The vertical axis of a router has a ball screw with its motor on top. This part stands on the carriage plate and holds the motor in line with the screw.

Datum: the screw's axis, and the plate's top edge.
- The plate is 244 mm wide. Its edge lies 16 to 41 mm behind the axis.
- On a line 28.5 mm behind the axis it has M6 threads at ±65 and ±105 mm. Two 6 mm pins at ±85 mm stand 8 mm proud; their distance may scatter by some tenths.
- Motor: flange 86 mm square, pilot 73 mm, four M5 screws on a 69.6 mm square that enter by 10 mm. Its shaft points down and is 20 mm long.
- The coupling is 30 mm across and ends 3.3 mm above the plate's edge. The shaft must fill its 11 mm hub, but stop within 12 mm.
- The motor weighs 1.8 kg and turns with 3.5 N m.
- 200 a year; the motor may be changed in service.

The coupling decides the thickness. With a 12 mm shelf the 20 mm shaft ends 8 mm below the plate's edge, so it enters the coupling by 11.3 mm. That fills the hub and stays clear of the spider. The same 12 mm also gives the motor's M5 screws their full 10 mm of thread.

I mill it from 6061-T6 plate, because the pilot bore and the pin holes must agree and can be cut in one clamping. A bent steel bracket would need the same machining after bending.

- **Bore, 73 mm:** centres the motor on its pilot, with a small lead-in. The coupling's end stands inside it.
- **Pins:** a reamed hole takes one. The other sits in a slot, 6.03 mm wide and 1.5 mm longer, that points at the first. The shelf is then located closely, even if the pins' distance is off.
- **Outline, 236 x 98 mm:** stays within the plate's width and supports the whole motor flange.

CAD program (CadQuery, mm):

```python
"""Motor shelf."""

import cadquery as cq

CLEARANCE = {4: 4.5, 5: 5.5, 6: 6.6, 8: 9.0, 10: 11.0}
SMALL_DOWEL = (6, 16)  # ISO 2338
DOWEL_SLOT, DOWEL_SLOT_PLAY = 1.5, 0.03  # the second pin of a pair sits in a slot that points at the first: between its centres, and across
GUIDE_H = 30
MOTOR_HOLES = 69.6
MOTOR_PILOT = 73
GANTRY_Y = 280  # a machine coordinate that the plate and the screw are both reckoned from; only their distance counts here
BEAM_D = 120
X_SEAT_T = 9
CARRIAGE_BACK = GANTRY_Y - BEAM_D / 2 - X_SEAT_T - GUIDE_H
CARRIAGE_T = 25
SLIDE_CHANNEL = 12
SLIDE_BACK = CARRIAGE_BACK - CARRIAGE_T - GUIDE_H
SCREW_OFF = 26
SCREW_Y = SLIDE_BACK - SLIDE_CHANNEL + SCREW_OFF
SHELF, SHELF_FRONT, SHELF_HOLE_XS, SHELF_DOWEL_X = (236, 98, 12), 48, (-105, -65, 65, 105), 85
SHELF_HOLE_Y = CARRIAGE_BACK - CARRIAGE_T / 2 - SCREW_Y

LEAD_IN = 0.5

# The motor's pilot bore, with a lead-in
part = (
    cq.Workplane("XY")
    .box(*SHELF, centered=(True, False, False))
    .translate((0, -SHELF_FRONT, 0))
    .faces(">Z")
    .workplane(origin=(0, 0, 0))
    .hole(MOTOR_PILOT)
    .faces(">Z")
    .edges("%CIRCLE")
    .chamfer(LEAD_IN)
)

# Motor threads, and clearance holes for the shelf's screws
part = (
    part.faces(">Z")
    .workplane(origin=(0, 0, 0))
    .rarray(MOTOR_HOLES, MOTOR_HOLES, 2, 2)
    .hole(5)
    .pushPoints([(x, SHELF_HOLE_Y) for x in SHELF_HOLE_XS])
    .hole(CLEARANCE[6])
)

# The seats of two dowels that stand in line along X: the reamed hole locates the piece, the slot only clocks it.
slot_d = SMALL_DOWEL[0] + DOWEL_SLOT_PLAY
result = (
    part.faces(">Z")
    .workplane(origin=(0, 0, 0))
    .pushPoints([(-SHELF_DOWEL_X, SHELF_HOLE_Y)])
    .hole(SMALL_DOWEL[0])
    .pushPoints([(SHELF_DOWEL_X, SHELF_HOLE_Y)])
    .slot2D(DOWEL_SLOT + slot_d, slot_d)
    .cutThruAll()
)
```
